This cover closes the top of a robot cart behind and beside a lifting column, and must come off to the rear with the column in place; 30 are needed a year. From the arm's shoulder axis, which stands 24.5 mm behind the column's middle, with y to the rear, it lies on a steel plate and starts at a seam at y −65; the column is 256 mm wide and ends at y 126, side panels, which come off first, stand 191 mm from the middle, and 159 mm behind y 310, and a rear panel ends at y 634, 38 mm below the plate's top. The plate is 8 mm thick, reaches 170 mm from the middle at y 160 and 140 mm behind y 305, and ends at y 630. It has M4 threads at (±150, −46) and (±35, 165); M4 screws for a ridge rise at (16, 320) and (−16, 480), and M6 screws for two handle rails at x ±128, y 505 and 565, with 400 N on the handle.

It is a large shallow tray with a slot for the column, at 30 a year. Vacuum-formed ABS, 3 mm thick, needs only a simple tool; the slot and holes are routed and drilled afterwards, and the deck is painted.

The skirt leans 3 degrees and the top edge is rounded at 8 mm, so the sheet releases and does not thin at a sharp corner. The skirt hangs 36 mm below the plate's top, 2 mm clear of the rear panel.

The slot is 264 mm wide, 4 mm clear of the column on each side, and open at the seam, so with the side panels, the handle rails and the ridge off, the deck lifts and pulls off rearward. That leaves two long tongues beside the column, and each has a screw near its tip. The four deck screws sit on flat spots 9 mm across.

The handle rails are screwed to the steel plate through the sheet. The plate takes the bending, but the plastic does not stand the squeeze: with plain 6.6 mm holes, a tightened M6 screw pulls with about 6 kN, on some 250 mm² of sheet round it, and under those 24 MPa ABS creeps and the rails work loose. So the four rail holes are 13 mm, and each takes a loose steel ring round the screw, 12 mm across, 6.4 mm in the bore and 3.2 mm high, so that rail and plate clamp on steel. The ring stands 0.2 mm above the sheet, because a sheet slightly over 3 mm would otherwise take the squeeze first. Once the rails are off, the rings are picked out before the deck is lifted.

The model, in CadQuery:

```python
"""Rear deck. z is the height above the floor, and the steel plate's top is at z = 902."""

import math
import cadquery as cq

TOP_Z, TOP_T = 894, 8
DECK_SCREWS, SPINE_SCREW_X = [(35, -200), (150, -86), (150, -46), (35, 165)], 16
WALL, SEAM = 3, 1.5
DECK_SKIRT_Z = 866
DECK_Z = TOP_Z + TOP_T + WALL
DECK_LINE = [(48, -235, 250), (110, -224, 90), (176, -168, 70), (181, -60, 300), (181, 162, 250), (153, 305, 250), (153, 640, 30), (0, 658, 900)]
DECK_EDGE, DECK_DRAFT = 8, 3
SPOT_FACE = (9, 0.4)  # flat seats for the screw heads in the formed deck
SPINE_SCREW_Y = (320, 480)
HANDLE_X = 128
HANDLE_SCREW_Y = (505, 565)
HANDLE_HOLE = 13  # room for a steel ring, 12 across and 3.2 high, that keeps the rail screw's pull off the sheet
COLUMN_X = 128
COLUMN_Y = (-175, 126)
COLUMN_SEAM_Y = -66
COLUMN_GAP = 4
CLEAR = {3: 3.4, 4: 4.5, 5: 5.5, 6: 6.6, 8: 9, 10: 11}
SIDES = (1, -1)


def both_sides(half):
    """A whole outline from its right half, given from front to rear."""
    return [*half, *((-x, *rest) for x, *rest in reversed(half) if x)]


def outline(corners, z):
    """A closed wire at height z through corners (x, y, radius)."""
    points = [cq.Vector(x, y, 0) for x, y, _ in corners]
    sketch = cq.Workplane("XY", origin=(0, 0, z))
    for k, (p, corner) in enumerate(zip(points, corners)):
        radius = corner[2]
        a = (points[k - 1] - p).normalized()
        b = (points[(k + 1) % len(points)] - p).normalized()
        half = math.acos(max(-1, min(1, a.dot(b)))) / 2
        setback = radius / math.tan(half)
        start, stop = p + a * setback, p + b * setback
        middle = p + (a + b).normalized() * (radius * (1 / math.sin(half) - 1))
        sketch = sketch.lineTo(start.x, start.y) if k else sketch.moveTo(start.x, start.y)
        sketch = sketch.threePointArc((middle.x, middle.y), (stop.x, stop.y))
    return sketch.close()


def deck_body(wall, foot):
    """The deck as a solid, wall in from its outside, and reaching down to foot."""
    flare = (DECK_SKIRT_Z - foot) * math.tan(math.radians(DECK_DRAFT)) - wall
    rim = outline(both_sides(DECK_LINE), foot)
    if flare:
        rim = rim.offset2D(flare)
    body = rim.extrude(DECK_Z - wall - foot, taper=DECK_DRAFT)
    return body.faces(">Z").edges().fillet(DECK_EDGE - wall)


def column_opening():
    y0, y1 = COLUMN_Y[0] - COLUMN_GAP, COLUMN_Y[1] + COLUMN_GAP
    return (
        cq.Workplane("XY", origin=(0, (y0 + y1) / 2, DECK_Z - 2 * WALL))
        .rect(2 * (COLUMN_X + COLUMN_GAP), y1 - y0)
        .extrude(3 * WALL)
        .edges("|Z")
        .fillet(8)
    )


handle_screws = [(s * HANDLE_X, y) for s in SIDES for y in HANDLE_SCREW_Y]
deck_screws = [(s * x, y) for s in SIDES for x, y in DECK_SCREWS]
spine_screws = [(s * SPINE_SCREW_X, y) for s, y in zip(SIDES, SPINE_SCREW_Y)]

outside, room = deck_body(0, DECK_SKIRT_Z), deck_body(WALL, DECK_SKIRT_Z - 1)
deck = (
    outside.cut(room)
    .cut(column_opening())
    .faces(">Z")
    .workplane(origin=(0, 0, DECK_Z))
    .pushPoints(deck_screws + spine_screws)
    .hole(CLEAR[4], WALL)
    .pushPoints(deck_screws)
    .hole(*SPOT_FACE)
    .pushPoints(handle_screws)
    .hole(HANDLE_HOLE, WALL)
)

seam_y = COLUMN_SEAM_Y + SEAM / 2
rear = cq.Workplane("XY", origin=(0, seam_y, DECK_SKIRT_Z - 1)).box(
    400, 700 - seam_y, DECK_Z - DECK_SKIRT_Z + 2, centered=(True, False, False)
)

result = deck.intersect(rear)
```
